We need a removable cover over the electronics bay of a disinfection robot. Peroxide mist and leaks come from above and must run off outside the bay.

Take the middle of the bay as datum, x rearward. The bay's wall is 764 x 456 mm outside, 2 mm thick, with its corners cut where |x| + |y| = 555. Eight M4 standoffs end 2 mm above the wall's top edge, at (±125, ±212) and (±366, ±135). Four hexagonal posts, 27 mm across flats, pass up through the cover at (±308, ±208); foam collars, 44 mm outside, will close round them. A round M40 cable socket is clamped in it at (75, 0).

There are 40 mm free above the standoffs. Nobody leans on it; the only push is a plug going into the socket. Fitters lift it off for service. 100 a year.

The cover has to shed liquid and come off easily, and it carries almost nothing. A flat sheet does that, laser cut with no folds. In 2 mm 5052 aluminium it weighs about 1.9 kg, where steel would weigh about 5.5. Anodising protects it from the mist.

The outline follows the wall but stands 5 mm outside it all round, 774 x 466 mm, so drips fall clear of the joint. The standoffs' 2 mm over the wall leave room for foam tape, 3 mm thick when free. The screws therefore stop on metal and the tape is always squeezed by the same 1 mm.

The posts measure 31.2 mm over their corners, so 33 mm holes let the lid drop over all four without aligning the hexagons. The 44 mm collars cover what is left open. The socket gets a 40.5 mm hole and the eight screws 4.5 mm holes.

The part in OpenSCAD (millimetres):

```openscad
// Bay lid. It keeps mist and leaks from above off the electronics.

$fn = 96;

eps = 0.01;

SIDES = [-1, 1];
CLEAR_4 = 4.5;  // ISO 273 clearance hole
SHEET = 2;
DIAGONAL = 555;  // x + y along the cut corners
RING = [382, 228];
BAY_EAVES = 5;
BAY_STAYS = [[125, 212], [366, 135]];
POST = [308, 208];
POST_HOLE = 33;
RISER = [75, 0];
RISER_D = 40;

function corners(x, y) = [for (sx = SIDES, sy = SIDES) [sx * x, sy * y]];

STAYS = [for (stay = BAY_STAYS) each corners(stay[0], stay[1])];

// Holes through the sheet.
module drill(points, d) {
    for (at = points)
        translate([at[0], at[1], -eps])
            cylinder(d = d, h = SHEET + 2 * eps);
}

// The ring of walls in plan, this far outside their faces.
module bay_outline(out) {
    x = RING[0] + out;
    y = RING[1] + out;
    cut = RING[0] + RING[1] - DIAGONAL + out * (2 - sqrt(2));
    r = 8 + out;
    offset(r = r)
        offset(delta = -r)
            hull() {
                square([2 * x, 2 * (y - cut)], center = true);
                square([2 * (x - cut), 2 * y], center = true);
            }
}

difference() {
    linear_extrude(SHEET)
        bay_outline(BAY_EAVES);
    drill(corners(POST[0], POST[1]), POST_HOLE);
    drill(STAYS, CLEAR_4);
    drill([RISER], RISER_D + 0.5);
}
```
